- This part covers the upward water outlet of a pool robot and keeps fingers off the impeller.
- Datum: outlet centre, on the casing's outer face.
- Casing: an 84 mm round hole in a wall 3.5 mm thick, with two 3.9 mm holes at x = ±47.5 mm.
- Duct under the casing: its rim is 3.6 mm below the datum, 78 mm inside and 83.7 mm outside. Bosses with 2.8 mm holes stand under the two casing holes.
- The impeller's blades turn at 2,800 rpm, 40 mm below the datum.
- A 12 mm test finger must not pass.
- Flow: 16 m³/h upward, with as little obstruction as possible.
- Environment: chlorinated water and full sun.
- Quantity: 20,000 a year.

Guarding and free flow compete here, so I size the openings first. Twelve radial vanes and two rings at radii of 20 and 30 mm leave openings 8 to 8.5 mm wide radially, which stop the 12 mm finger. About two thirds of the 78.6 mm throat stays open, some 3,200 mm², and 16 m³/h passes at 1.4 m/s.

The vanes are 2.2 mm thick but 6.6 mm deep, which makes them stiff without blocking much area. The hub is hollowed from below to a 2.4 mm roof, so that it does not become a thick lump in the moulding.

A skirt reaches 3 mm into the casing's hole and centres the part, 0.6 mm above the duct's rim. The 106 mm flange covers the hole's edge and takes two screws, which clamp the casing to the duct.

ASA stands the sun. Everything draws straight up or down, so the mould needs no slides.

CAD program (FreeCAD, mm):

```python
"""Outlet grille."""

import FreeCAD as App
import Part
from FreeCAD import Vector
from math import radians, tan

SLIM = 0.55  # degrees, on ribs, bores and long walls
CLEAR_M = 3.9
OUTLET_D, GRILLE_D, GRILLE_T, VANES, GRILLE_SCREW_X = 84, 106, 3.6, 12, 47.5
DUCT_D = 77.6
Z = Vector(0, 0, 1)


def lean(height, angle=SLIM):
    """How far a drafted wall moves in over its height."""
    return abs(height) * tan(radians(angle))


def turned(points):
    """A solid turned round the z axis; its points are (radius, z)."""
    corners = [Vector(x, 0, z) for x, z in points]
    face = Part.Face(Part.makePolygon(corners + corners[:1]))
    return face.revolve(Vector(0, 0, 0), Z, 360)


def rib(r0, r1, root, tip, thick):
    """A drafted rib along x from r0 to r1."""
    wide, narrow = thick / 2, thick / 2 - lean(tip - root)
    corners = [
        Vector(r0, -wide, root),
        Vector(r0, wide, root),
        Vector(r0, narrow, tip),
        Vector(r0, -narrow, tip),
    ]
    face = Part.Face(Part.makePolygon(corners + corners[:1]))
    return face.extrude(Vector(r1 - r0, 0, 0))


def boss(d, root, tip):
    """A round boss or core pin, d across at its root."""
    return Part.makeCone(d / 2, d / 2 - lean(tip - root), tip - root, Vector(0, 0, root))


def hole(d, x, z0, z1):
    """A cutter for a straight hole."""
    return Part.makeCylinder(d / 2, z1 - z0, Vector(x, 0, z0))


def spokes(count, r0, r1, root, tip, thick):
    """Radial ribs round the z axis."""
    spoke = rib(r0, r1, root, tip, thick)
    return [spoke.rotated(Vector(0, 0, 0), Z, k * 360 / count) for k in range(count)]


def make_grille():
    """The outlet: radial vanes and two rings keep fingers from the impeller."""
    r, bore = GRILLE_D / 2, DUCT_D / 2 + 0.5
    part = turned([
        (r, 0),
        (r - 0.03, 1.6),
        (r - 2.2, GRILLE_T),
        (bore + 0.2, GRILLE_T),
        (bore, -3),
        (OUTLET_D / 2 - 0.4, -3),
        (OUTLET_D / 2 - 0.2, 0),
    ])
    # the first vane lies on +x, over the seams of the round walls
    solids = spokes(VANES, 9, bore + 0.5, -3, GRILLE_T, 2.2)
    for ring in (20, 30):
        solids.append(turned([(ring - 1, -3), (ring + 1, -3), (ring + 0.9, GRILLE_T), (ring - 0.9, GRILLE_T)]))
    solids.append(boss(21, -3, GRILLE_T))
    part = part.multiFuse(solids).removeSplitter()
    part = part.cut(boss(16, -3, GRILLE_T - 2.4))

    # half a pitch round, so that the screws sit between vanes
    part = part.rotated(Vector(0, 0, 0), Z, 180 / VANES)
    for x in (GRILLE_SCREW_X, -GRILLE_SCREW_X):
        part = part.cut(hole(CLEAR_M, x, 0, GRILLE_T))
        part = part.cut(hole(7.2, x, GRILLE_T / 2, GRILLE_T))
    return part.removeSplitter()


result = make_grille()
Part.show(result)
```
